Electronics for a window washer's brush motor need a housing that hangs under a 40 mm square tube, in spray, to IP65. 50 a year.

Datum: the first of two M5 bolts into the tube, in its middle line; the second is 40 mm further from the wall.

- Circuit board 92 × 72 × 1.6 mm, centred 13 mm toward the wall; M3 screws 66 × 52 mm apart. Parts and plugs need 20 mm on its lower side.
- The board gives off 1.4 W, through two pads on its upper side, 15 × 15 mm, 10 mm thick before squeezing.
- M16 × 1.5 cable glands: one away from the wall, one to the right, one on top beside the tube.
- An aerial with an M8 × 0.75 stud faces the wall. A switch with a 6 mm bush is worked from above.
- The board must be reachable from below, with the box in place.

Heat, threads and sealing all favour solid metal. A box pocketed from 6061 plate needs no welds that could leak, and its 6 mm walls take the threads of the aerial and the two side glands directly. The top gland is held by a nut. The holes for the two M5 bolts open into the sealed room, so each bolt has its head inside the box, on a nylon sealing washer.

It measures 110 × 120 mm and is open below. The top is 3 mm thick. Four bosses, 9 mm high, hold the board and squeeze the 10 mm pads by 1 mm. Each pad passes 0.7 W, so with 3 W/mK it warms by 0.7 × 0.009 / (3 × 0.000225) = 9 K. Below the board, 24 mm remain.

The inner corners have a 13 mm radius. This lets a stout cutter do most of the pocket and leaves metal for the four M4 lid screws, which thus stay outside the sealed room. A lip, 1.5 mm wide, stands 2 mm above the rim: the lid seats on it, so a 3 mm sponge gasket is always squeezed to 2 mm.

Anodising protects the box, with the threads masked.

The part in build123d (millimetres):

```python
"""Control box. Open below; drawn from the face that is bolted under the tube."""

from build123d import *

CLEAR = {3: 3.4, 4: 4.5, 5: 5.5, 6: 6.6, 8: 9, 10: 11, 12: 14.5}  # ISO 273 clearance holes
BOX_W = 110
BOX_L = 120
BOX_H = 38
BOX_R = 5
BOX_WALL, BOX_TOP, BOX_INNER_R = 6, 3, 13
BOX_BOLTS = (0, -40)
LID_SCREWS = (99, 109)
LID_TAP = 11
GASKET_SET = 2
LIP = 1.5
BOARD_Y = 13
BOARD_SCREWS = (66, 52)
BOSS_D = 8
BOSS_H = 9
BOSS_TAP = 6
ISOLATOR_AT, ISOLATOR_HOLE, TOP_GLAND_AT, TOP_GLAND_HOLE = (38, -38), 6.2, (-36, -38), 16.3
GLAND_Z = -22
FRONT_GLAND_X = 34
SIDE_GLAND_Y = 15
GLAND_D = 16
AERIAL_X = -15
AERIAL_D = 8
RIGHT = Plane.YZ.location  # its z points to +x, its x to the wall
FLIP = Rot(180, 0, 0)
DOWN = (Align.CENTER, Align.CENTER, Align.MAX)
FRONT_GLAND = Pos(FRONT_GLAND_X, -BOX_L / 2, GLAND_Z) * Rot(90, 0, 0)
SIDE_GLAND = Pos(BOX_W / 2, SIDE_GLAND_Y, GLAND_Z) * RIGHT
AERIAL = Pos(AERIAL_X, BOX_L / 2, GLAND_Z) * Rot(-90, 0, 0)


def box_room(offset):
    """Width, length and corner radius, so far outside the inner wall."""
    return BOX_W - 2 * (BOX_WALL - offset), BOX_L - 2 * (BOX_WALL - offset), BOX_INNER_R + offset


with BuildPart() as box:
    with BuildSketch():
        RectangleRounded(BOX_W, BOX_L, BOX_R)
    extrude(amount=GASKET_SET - BOX_H)
    with BuildSketch():
        RectangleRounded(*box_room(LIP))
    extrude(amount=-BOX_H)
    with BuildSketch(Plane.XY.offset(-BOX_TOP)):
        RectangleRounded(*box_room(0))
    extrude(amount=-BOX_H, mode=Mode.SUBTRACT)
    with Locations(Pos(0, BOARD_Y, -BOX_TOP - BOSS_H) * FLIP), GridLocations(*BOARD_SCREWS, 2, 2):
        Cylinder(BOSS_D / 2, BOSS_H, align=DOWN)
        Hole(3 / 2, BOSS_TAP)  # M3
        Hole(2.5 / 2, BOSS_TAP + 2)
    with Locations(Pos(0, 0, -BOX_H) * FLIP), GridLocations(*LID_SCREWS, 2, 2):
        Hole(4 / 2, LID_TAP)  # M4
        Hole(3.3 / 2, LID_TAP + 2)
    for at, d in [((0, y), CLEAR[5]) for y in BOX_BOLTS] + [(TOP_GLAND_AT, TOP_GLAND_HOLE), (ISOLATOR_AT, ISOLATOR_HOLE)]:
        with Locations(at):
            Hole(d / 2, BOX_TOP)
    for seat, d in ((FRONT_GLAND, GLAND_D), (SIDE_GLAND, GLAND_D), (AERIAL, AERIAL_D)):
        with Locations(seat):
            Hole(d / 2, BOX_WALL + 1)

result = box.part
```
